Needed: a closure for the open end of a belt housing, which also serves as the abutment for the belt's tensioning screw. Datum: the housing's front face, x toward the back, z from its middle.
- The housing's end measures 37 mm in x and 64 mm in z; its front corners are bevelled by 3.5 mm.
- The front wall is solid from x 0 to 6.5; behind it the housing is hollow.
- M3 threads for fastening at x 22, z ±28.
- The M3 tensioning screw passes through at x 9.5, z 0. Its head pulls inward with 150 N.
- The screw is turned from outside, with the cover in place.
- Visible part in a dusty machine hall.
- 300 a year.

The screw's pull presses the cover onto the housing, so the two fixing screws carry none of it. What remains is bending: the load acts 3 mm behind the edge of the solid front wall. That makes 150 x 3 = 450 N mm. Over 12 mm of net width in 2 mm sheet the stress is 450 / (12 x 2² / 6) = 56 MPa, well within what 5052-H32 bears. A thicker plate would gain nothing.

A flat part in these numbers is cut by laser, holes included, with no tool to pay for. It is then tumbled and anodised, since it shows.

The outline follows the housing's bevelled front corners. It stands back 1 mm at the front and 0.25 mm at top and bottom, so that small errors in the housing do not leave an edge sticking out there. At the back it ends flush with the housing, and the play in the holes alone can let it stand out by 0.2 mm. So the cover is pushed forward as far as that play allows, and centred in height, before its two fixing screws are tightened. All three holes are 3.4 mm, plain clearance for M3.

CAD program (FreeCAD, mm):

```python
"""Tension cover. The end cover on the motor's side; the tensioning screw pulls against it.

It is drawn lying flat: the brief's z runs along Y, and Z points out of the housing.
"""

import FreeCAD as App
import Part
from FreeCAD import Vector

CLEAR = {2.5: 2.9, 3: 3.4, 4: 4.5}
HOUSING_T = 37
HOUSING_H = 64
HOUSING_EDGE = 3.5
FRONT_T = 6.5
END_COVER_T = 2
END_COVER_INSET = 1
END_SCREWS = [(22, s * 28) for s in (-1, 1)]
TENSION_T = 6


def outline(points):
    corners = [Vector(x, y, 0) for x, y in points]
    return Part.Face(Part.makePolygon(corners + corners[:1]))


TENSION_SCREW = (FRONT_T + TENSION_T / 2, 0)


def end_cover(spots):
    x, z, e = END_COVER_INSET, HOUSING_H / 2 - END_COVER_INSET / 4, HOUSING_EDGE
    half = [(x, z - e), (x + e, z), (HOUSING_T - e / 2, z), (HOUSING_T, z - e / 2)]
    blank = outline(half + [(u, -v) for u, v in half[::-1]])
    plate = blank.extrude(Vector(0, 0, END_COVER_T))
    holes = [Part.makeCylinder(CLEAR[3] / 2, END_COVER_T, Vector(u, v, 0)) for u, v in spots]
    return plate.cut(holes)


cover = end_cover(END_SCREWS + [TENSION_SCREW])

result = cover
Part.show(result)
```
